This is the rear half of a vane actuator's housing, which also mounts the gripper; it holds air at up to 6 bar, and 1,500 are needed a year. Heights count forward from the mounting face: the machine has a 12 mm socket and three M3 screws, 6 mm long in the piece, on a 29 mm circle; the 20 mm vane chamber begins at 5.5; the front half, 34 mm across, begins at 10, located by two 2 mm dowels and sealed by a 22 x 1 mm O-ring; a 9 x 2.5 mm bearing lies from -0.3 to 2.2, with a 6 x 1.5 mm O-ring, 9.3 mm across on its shaft, and a flared rubber cuff before it. Three M3 x 12 bolts at 14.25 mm radius must reach 5.5 mm into the front half, a fixed wall in line with one has four 2.2 mm pegs, 1.15 mm into the floor at 7.2 mm radius, 18 and 100 degrees to either side, and an M3 fitting feeds each side of that wall, slowly enough for a stroke of 0.06 to 0.1 s. The dowels stand 3 mm deep in this half at 14.5 mm radius, 90 degrees to either side of the wall.

The piece is mostly round bores on one axis, so it is turned from aluminium 6061 bar, then milled, drilled and hard anodised.

The bearing reaches below the mounting face, so the 12 mm centring boss, 1.5 mm high, also houses its end; about 1 mm of metal remains under the relief for the inner ring. The seat leaves 0.02 mm of end float. A 20° ramp, 9.8 mm at its mouth, leads the O-ring in and receives the cuff.

The joint groove is 0.8 mm deep, which squeezes the 1 mm cord by 20%. The chamber's mouth has only a 0.15 mm radius, as a chamfer would pass air round the vane.

Notches 3.5 mm deep sink the 3 mm bolt heads below the mounting face. The ports lie 25° either side of the fixed wall, each with a spot face and a 0.4 mm throttle that slows the stroke.

The part in CadQuery (millimetres):

```python
"""Rear body. Z = 0 is the mounting face; the stopper, which is the chamber's fixed wall, lies toward +X."""

import math
import cadquery as cq

FINGERS = 3
BETWEEN = 180 / FINGERS  # from a joint bolt to the mounting threads beside it; there are as many of each as the gripper has fingers
BOSS_H = 1.5
SEAM_Z = 10
CHAMBER_Z = 11.5  # middle of the vane chamber
PITCH = {1.6: 0.35, 2: 0.4, 2.5: 0.45, 3: 0.5}
TAP_DRILL = {1.6: 1.25, 2: 1.6, 2.5: 2.05, 3: 2.5}
TAP_LEAD = 1.5  # pitches that a tap goes past the screw's tip
DRILL_POINT = 140
LEAD_IN = 0.3
EDGE = 0.2
BODY_D = 34
BOSS_D = 12  # centring boss 12 h9 of the mounting face
BOLT_R = 14.5  # the mounting face's 3 x M3 on PCD 29; the joint dowels stand at the same radius
BOLT_M = 3
JOINT_R = 14.25  # the joint bolts' heads lie flush with the outside
JOINT_HOLE = 3.2  # close, as dowels locate the halves
NOTCH_W, NOTCH_H = 6, 3.5
MOUNT_DEPTH = 6  # for the user's screws
CHAMBER_D, CHAMBER_H, CHAMBER_CORNER = 20, 12, 1.5
CHAMBER_EDGE = 0.15  # a radius that the seals fill; their own round corners lead them in, as a chamfer here would pass air round the vane
RAMP_D, RAMP_H = 9.8, 1.1  # 20 degree lead-in of the shaft seals' bores, wider than the O-rings
JOINT_GLAND_BORE, JOINT_GLAND_D, JOINT_GLAND_H = 21.4, 24.1, 0.8  # the halves meet metal to metal on both sides of it
RELIEF_D, RELIEF_H = 7.5, 0.2  # clears the bearings' inner rings
END_FLOAT = 0.02  # behind each bearing; each seat is bored within 0.01 of its joint face, so the vane stays centred
PORT_ANGLE, PORT_Z = 25, 6.5
PORT_M, PORT_DEPTH = 3, 3.8  # ports for M3 x 0.5 fittings
THROTTLE_D = 0.4  # a fixed throttle behind each port limits the vane's speed
SPOT_D, SPOT_R = 6, 16.5  # seat for a fitting's gasket
DOWEL_D = 2
DOWEL_DEPTH = 3
DOWEL_ROOM = 0.6
DOWEL_DRILL = 1.8
DOWEL_MOUTH = 2.6
JOINT_DOWEL_ANGLES = (90, -90)
BEARING_D = 9
BEARING_W = 2.5
CUFF_END = 6.8
GLAND_W = 2
BACKUP_T = 0.5
SHOULDER = CUFF_END + GLAND_W + BACKUP_T
SEAT = SHOULDER + BEARING_W
ARM_R = 7.2
PEG_HOLE = 2.4
PEG_DEPTH = 1.5
PEG_ANGLES = (18, 100)
FLOOR_Z = CHAMBER_Z - CHAMBER_H / 2
REAR_SEAT_Z = CHAMBER_Z - SEAT - END_FLOAT
MOUNT_TAPPED = MOUNT_DEPTH + TAP_LEAD * PITCH[BOLT_M]
PRESS_HOLE = (DOWEL_D, DOWEL_DEPTH)
THROTTLE_L = SPOT_R - CHAMBER_D / 2 + CHAMBER_CORNER / 3  # from a port's seat into the chamber


def polar(r, angle):
    return r * math.cos(math.radians(angle)), r * math.sin(math.radians(angle))


def point_h(d):
    """Height of a drill's point."""
    return d / 2 / math.tan(math.radians(DRILL_POINT / 2))


def drilled_depth(m, depth):
    """Depth of the tap drill's full diameter under a blind thread."""
    return depth + 1.8 * PITCH[m]


def mouth_d(m):
    """Diameter of the chamfer at the mouth of a thread."""
    return m + 0.6 * PITCH[m]


def turned(corners):
    """A round piece about Z, from the (r, z) corners of half its section."""
    return cq.Workplane("XZ").polyline(corners).close().revolve(360, (0, 0, 0), (0, 1, 0))


def drilled_hole(d, depth):
    """A blind hole with its point, down from the origin."""
    return turned([(0, 0), (d / 2, 0), (d / 2, -depth), (0, -depth - point_h(d))])


def stepped_hole(mouth, d, depth, drill, drill_depth):
    """A blind hole with a 90 degree mouth and a narrower drilled end, down from the origin."""
    return turned([
        (0, 0), (mouth / 2, 0), (d / 2, -(mouth - d) / 2), (d / 2, -depth), (drill / 2, -depth),
        (drill / 2, -drill_depth), (0, -drill_depth - point_h(drill))])


def tapped_hole(m, depth):
    """A blind thread at its major diameter, down from the origin."""
    return stepped_hole(mouth_d(m), m, depth, TAP_DRILL[m], drilled_depth(m, depth))


def dowel_hole(d, depth):
    """A blind reamed hole, down from the origin."""
    return stepped_hole(DOWEL_MOUTH, d, depth, DOWEL_DRILL, depth + DOWEL_ROOM)


def peg_places():
    """Centres of the stopper's four pegs, two to either side of +X."""
    return [polar(ARM_R, side * angle) for side in (1, -1) for angle in PEG_ANGLES]


def at_each(places, tool):
    """Copies of a tool at the points of a workplane."""
    return places.eachpoint(lambda loc: tool.val().moved(loc), True)


boss = cq.Workplane("XY").circle(BOSS_D / 2).extrude(-BOSS_H).faces("<Z").edges().chamfer(LEAD_IN)
chamber = (
    cq.Workplane("XY", origin=(0, 0, FLOOR_Z))
    .circle(CHAMBER_D / 2)
    .extrude(SEAM_Z - FLOOR_Z)
    .faces("<Z").edges().fillet(CHAMBER_CORNER)
)
bore = turned([
    (0, FLOOR_Z), (RAMP_D / 2, FLOOR_Z), (BEARING_D / 2, FLOOR_Z - RAMP_H), (BEARING_D / 2, REAR_SEAT_Z),
    (RELIEF_D / 2, REAR_SEAT_Z), (RELIEF_D / 2, REAR_SEAT_Z - RELIEF_H), (0, REAR_SEAT_Z - RELIEF_H)])

body = (
    cq.Workplane("XY")
    .circle(BODY_D / 2)
    .extrude(SEAM_Z)
    .edges("%CIRCLE").chamfer(EDGE)
    .union(boss)
    .cut(chamber)
    .faces(">Z").edges(cq.selectors.RadiusNthSelector(0)).fillet(CHAMBER_EDGE)
    .cut(bore)
)

# O-ring groove and dowel holes in the joint face
joint_face = cq.Workplane("XY", origin=(0, 0, SEAM_Z))
body = body.cut(joint_face.circle(JOINT_GLAND_D / 2).circle(JOINT_GLAND_BORE / 2).extrude(-JOINT_GLAND_H))
body = body.cut(at_each(
    joint_face.pushPoints([polar(BOLT_R, a) for a in JOINT_DOWEL_ANGLES]), dowel_hole(*PRESS_HOLE)))

# Notches and holes for the joint bolts
body = body.cut(
    cq.Workplane("XY")
    .polarArray(JOINT_R + NOTCH_W / 2, 0, 360, FINGERS)
    .slot2D(2 * NOTCH_W, NOTCH_W)
    .extrude(NOTCH_H)
)
body = body.cut(
    cq.Workplane("XY").polarArray(JOINT_R, 0, 360, FINGERS).circle(JOINT_HOLE / 2).extrude(SEAM_Z))

# Mounting threads
mounting_face = cq.Workplane(cq.Plane(origin=(0, 0, 0), xDir=(1, 0, 0), normal=(0, 0, -1)))
body = body.cut(at_each(
    mounting_face.polarArray(BOLT_R, BETWEEN, 360, FINGERS), tapped_hole(BOLT_M, MOUNT_TAPPED)))

# Recesses for the stopper's pegs
body = body.cut(at_each(
    cq.Workplane("XY", origin=(0, 0, FLOOR_Z)).pushPoints(peg_places()), drilled_hole(PEG_HOLE, PEG_DEPTH)))

# A port and its throttle on each side of the stopper
for a in (PORT_ANGLE, -PORT_ANGLE):
    seat = cq.Plane(origin=(*polar(SPOT_R, a), PORT_Z), xDir=(0, 0, -1), normal=(*polar(1, a), 0))
    body = (
        body
        .cut(cq.Workplane(seat).circle(SPOT_D / 2).extrude(BODY_D / 2 - SPOT_R + 1))
        .cut(at_each(cq.Workplane(seat).pushPoints([(0, 0)]), tapped_hole(PORT_M, PORT_DEPTH)))
        .cut(cq.Workplane(seat).circle(THROTTLE_D / 2).extrude(-THROTTLE_L))
    )

result = body
```
